- Stiffens the open end of a thin sheet-metal cargo box, seats the door's seal, and keeps parcel and rain behind a sill. 40 a year, outdoors.
- Datum: middle of the box's lower outer edge at the mouth; x across, y into the box, z up.
- Box: 0.8 mm sides and floor, 300.4 mm wide inside; roof underside at z 159.8. The roof's 1.2 mm flanges hang inside the walls down to z 147.
- Parcel to pass: 250 × 120 mm.
- Door seal: foam 8 mm wide along top and sides, pressed from 5 to 3.5 mm at 15 kPa. Its whole force must stay below 50 N.
- Three hinges under the floor at x 0 and ±116; Ø3 rivets 17 mm either side of each, at y 7.6. Knuckles rise to z 3.5 and reach y 1.1.
- Latches outside each wall: Ø3 rivets at y 8, z 83.5 and 123.5, pulling 50 N a side.

Thin sheet needs a stiff ring at its open end, with steps for flanges, hinges and seal. At 40 a year that is a printed piece, in PA12.

The ring is 14 mm deep. Its jambs bring the wall to 8 mm with the sheet and the adhesive, which leaves an opening 286 mm wide and 139 mm high. The latch rivets pass right through the jambs, so the latches pull on the ring and not on 0.8 mm sheet alone. Above z 146.5 the sides step in to make room for the roof's flanges.

A ring that fills the box exactly, 300.4 mm wide and up to the roof at z 159.8, leaves no room for adhesive, nor for a print's usual ±0.3%, which is 0.9 mm on the width. So this one is 299.4 mm wide and ends at z 159.3, 0.5 mm clear of the walls, the roof and its flanges. At 0.3% over size it is 300.3 mm wide and still goes in. Adhesive fills the gaps, and sets before the latches are riveted, so that their rivets don't draw the sheet in.

The front face is cut back by 1.5 mm except for a narrow edge. Together with the sheet and the adhesive, the seal bears on 4 mm. Over about 616 mm of length that gives 616 × 4 × 0.015 = 37 N; the seal's full 8 mm would give twice that.

The sill is 3 mm thick and rises to z 14, with a 2 mm foot that takes the hinge rivets. It stands 1.5 mm back, clear of the knuckles.

The model, in CadQuery:

```python
"""Mouth frame. Stiffens the open end of the box, ends flush with the sheet's edges and seats the door's seal; its sill keeps the parcel off the door, and rain out.

x and z are the datum's, but y = 0 is the middle of the box's length: the mouth is at y -216. BOX_TOP and LATCH_Z are heights from the plane of the aircraft's arms.
"""

import cadquery as cq

M3_CLEAR = 3.4
GLUE = 0.5  # between the frame and the box's walls, roof and flanges: room for adhesive, and for a print 0.3% over size
BOX_W, BOX_H, BOX_TOP, BOX_T = 302, 161, -122, 0.8
BOX_L, ROOF_T = 432, 1.2  # the box hangs by its roof
BOX_FLOOR = BOX_TOP - BOX_H
BOX_LIP = 14
MOUTH_W, MOUTH_L, SILL_H, SILL_T, SILL_FOOT, KNUCKLE_NOTCH = 8, 14, 14, 3, 2, 1.5
HINGE_X = (-116, 0, 116)
HINGE_HOLES = (-17, 17)
HINGE_OFF = 2.3
HINGE_RIVET = 8.8
DOOR_GAP = 3.5
DOOR_Y = -BOX_L / 2 - DOOR_GAP
HINGE_Y = DOOR_Y + HINGE_OFF
SEAL_LAND = 4  # the door's seal bears on no more than this, so that a finger can work the latches
LATCH_Y = -208
LATCH_Z = -179.5
LATCH_ROOT_RIVETS = [(0, -20), (0, 20)]


def both_sides(half):
    """The points of a right half, followed by their mirror images."""
    return [*half, *((-x, z) for x, z in reversed(half))]


def opening(half_width, floor, top, start, end):
    """A block with rounded corners, between two distances towards the mouth."""
    return (
        cq.Workplane("XZ")
        .workplane(offset=start)
        .center(0, (floor + top) / 2)
        .rect(2 * half_width, top - floor)
        .extrude(end - start)
        .edges("|Y")
        .fillet(3)
    )


INSIDE_X = BOX_W / 2 - BOX_T
ROOT_RIVETS = [(u + LATCH_Y, v + LATCH_Z - BOX_FLOOR) for u, v in LATCH_ROOT_RIVETS]
HINGE_RIVETS = [x + u for x in HINGE_X for u in HINGE_HOLES]
SILL_RIVETS = [(x, HINGE_Y + HINGE_RIVET) for x in HINGE_RIVETS]

front, back, step, jamb = BOX_L / 2, BOX_L / 2 - MOUTH_L, BOX_H - BOX_LIP - 0.5, BOX_W / 2 - MOUTH_W
side, lip, top = INSIDE_X - GLUE, INSIDE_X - ROOF_T - GLUE, BOX_H - ROOF_T - GLUE
land = BOX_W / 2 - SEAL_LAND

frame = (
    cq.Workplane("XZ")
    .workplane(offset=back)
    .polyline(both_sides([(side, BOX_T), (side, step), (lip, step), (lip, top)]))
    .close()
    .extrude(front - back)
    .edges("|Y")
    .edges("<Z or >Z")
    .fillet(2)
)

# the mouth, the hollow behind the sill, and the notch for the seal and the hinges' knuckles
frame = (
    frame.cut(opening(jamb, SILL_H, BOX_H - MOUTH_W, back, front))
    .cut(opening(jamb, BOX_T + SILL_FOOT, BOX_H - MOUTH_W, back, front - KNUCKLE_NOTCH - SILL_T))
    .cut(opening(land, -3, BOX_H - SEAL_LAND, front - KNUCKLE_NOTCH, front))
)

frame = frame.cut(
    cq.Workplane("YZ").pushPoints(ROOT_RIVETS).circle(M3_CLEAR / 2).extrude(BOX_W, both=True)
).cut(
    cq.Workplane("XY").pushPoints(SILL_RIVETS).circle(M3_CLEAR / 2).extrude(SILL_H)
)

result = frame
```
